Coloured lamps behind a round window are to glitter as they change, on the belly of a toy robot. This part is the clear window.

- Datum: the window's axis, on the face of two screw posts that point backward. Each post takes a 2.6 mm screw, 30 mm left and right of the axis.
- The shell's opening is 50.3 mm across at the datum. Ahead of it, a ball of that diameter, centred 5 mm ahead of the datum, is free.
- A lamp board, 66 mm wide and 14 mm high, follows from behind on the same screws, with a thin mask between.
- The window can be pressed from the front with 111 N, and the toy falls from 0.9 m.
- The lamps need hollow space in front of them.
- Quantity: 100,000 a year.

Glitter needs many small flat faces at different angles, and drops rule out brittle clear plastics. So the dome is moulded in clear polycarbonate.

Its outside is a ball of flat, mostly six-sided faces, each 24.65 mm from the centre, laid out as 230 to a full ball. The inside is smooth: it lies 23 mm from the centre at the crown and curves back from there with a radius of 22 mm. That leaves an open space for the light and 1.65 mm of wall at the crown, but only about 1 mm in a ring 14 mm ahead of the centre. Polycarbonate can be moulded that thin, but the drop test must include blows on this ring.

At the back is a flange 1.5 mm thick and 50.4 mm across. Two lugs, 7 mm high, carry it out to the screws, with 2.9 mm holes. The flange alone is too narrow to hold the dome in the opening; the lugs do that.

A press from the front passes through the flange into the mask and the board, which bridges the two screws. The lugs therefore do not bend alone. The press is to be tested with all three pieces in place.

The model, in FreeCAD:

```python
"""Dome. Its own origin is the centre of the ball."""

import FreeCAD as App
import Part
from FreeCAD import Vector
import math


def polar(radius, angle, about=(0, 0)):
    return about[0] + radius * math.cos(math.radians(angle)), about[1] + radius * math.sin(math.radians(angle))


CLEAR = 2.9
DOME_AT, DOME_R, DOME_FLANGE, DOME_SCREWS = (-55.0, 147.0), 25.0, (-50.0, -48.5), ((30, 147), (-30, 147))


def rod(x, d, a, b):
    """A pin or hole of diameter d along y, from a to b."""
    return Part.makeCylinder(d / 2, b - a, Vector(x, a, 0), Vector(0, 1, 0))


def facets(radius, count):
    """A ball of flat, mostly six-sided faces: the tangent planes at points on a golden spiral about y."""
    ways = []
    for k in range(count):
        y = -1 + (2 * k + 1) / count
        r = math.sqrt(1 - y * y)
        ways.append(Vector(r * math.cos(k * 2.39996), y, r * math.sin(k * 2.39996)))
    ways = [w for w in ways if w.y < -0.06]
    corners = []
    for a in ways:
        near = [w for w in ways if 0.9 < w.dot(a) < 0.9999]
        for k, b in enumerate(near):
            for c in near[k + 1:]:
                det = a.dot(b.cross(c))
                if abs(det) > 1e-3:
                    p = (b.cross(c) + c.cross(a) + a.cross(b)) * (radius / det)
                    if p.Length < 1.05 * radius and all(p.dot(w) < radius + 1e-7 for w in near):
                        corners.append(p)
    return list({tuple(round(v, 7) for v in (p.x, p.y, p.z)): p for p in corners}.values())


def convex_solid(points, normal):
    """The convex solid around the points, wrapped face by face from the flat one that looks along normal."""
    faces, seen, todo = [], set(), [normal]
    while todo:
        n = todo.pop()
        top = max(n.dot(p) for p in points)
        ring = [k for k, p in enumerate(points) if n.dot(p) > top - 1e-6]
        if frozenset(ring) in seen:
            continue
        seen.add(frozenset(ring))

        # corners in order around the face
        middle = Vector(0, 0, 0)
        for k in ring:
            middle = middle + points[k] * (1 / len(ring))
        u = (points[ring[0]] - middle).normalize()
        v = n.cross(u)
        ring.sort(key=lambda k: math.atan2((points[k] - middle).dot(v), (points[k] - middle).dot(u)))
        faces.append(Part.Face(Part.makePolygon([points[k] for k in ring + ring[:1]])))

        # tip a plane over each edge until it rests on the next face
        for i, j in zip(ring, ring[1:] + ring[:1]):
            a, b = points[j], points[i]
            m = n * -1
            for p in points:
                if m.dot(p - a) > 1e-6:
                    m = (b - a).cross(p - a).normalize()
            todo.append(m)
    return Part.makeSolid(Part.Shell(faces))


def dome_room():
    r = DOME_R - 2
    corner, rim = Vector(r, -r, 0), Vector(r + 0.5, 8, 0)
    a, b = Vector(1, 0, 0), (rim - corner).normalize()
    turn = math.atan2(b.y, b.x)
    leg = (r - 1) * math.tan(turn / 2)
    start, end = corner - a * leg, corner + b * leg
    middle = corner + (b - a).normalize() * ((r - 1) / math.cos(turn / 2) - (r - 1))
    low, high = Vector(0, -r, 0), Vector(0, 8, 0)
    profile = Part.Wire([
        Part.LineSegment(low, start).toShape(),
        Part.Arc(start, middle, end).toShape(),
        Part.LineSegment(end, rim).toShape(),
        Part.LineSegment(rim, high).toShape(),
        Part.LineSegment(high, low).toShape(),
    ])
    return Part.Face(profile).revolve(Vector(0, 0, 0), Vector(0, 1, 0), 360)


front, back = (y - DOME_AT[0] for y in DOME_FLANGE)
r = DOME_R - 0.35

points = [p for p in facets(r, 230) if p.y < -2.5]
for k in range(30):
    x, z = polar(DOME_R - 0.1, 12 * k)
    points.append(Vector(x, front, z))
ball = convex_solid(points, Vector(0, 1, 0))

lug_end = DOME_SCREWS[0][0] + 3.4
lugs = Part.makeBox(2 * lug_end, back - front, 7, Vector(-lug_end, front, -3.5))
lugs = lugs.makeFillet(3.3, [e for e in lugs.Edges if abs(e.CenterOfMass.y - (front + back) / 2) < 0.1])

dome = ball.multiFuse([lugs, rod(0, 2 * DOME_R + 0.4, front, back)]).removeSplitter()
dome = dome.cut(dome_room())
for x, _ in DOME_SCREWS:
    dome = dome.cut(rod(x, CLEAR, front - 1, back + 1))

result = dome
Part.show(result)
```
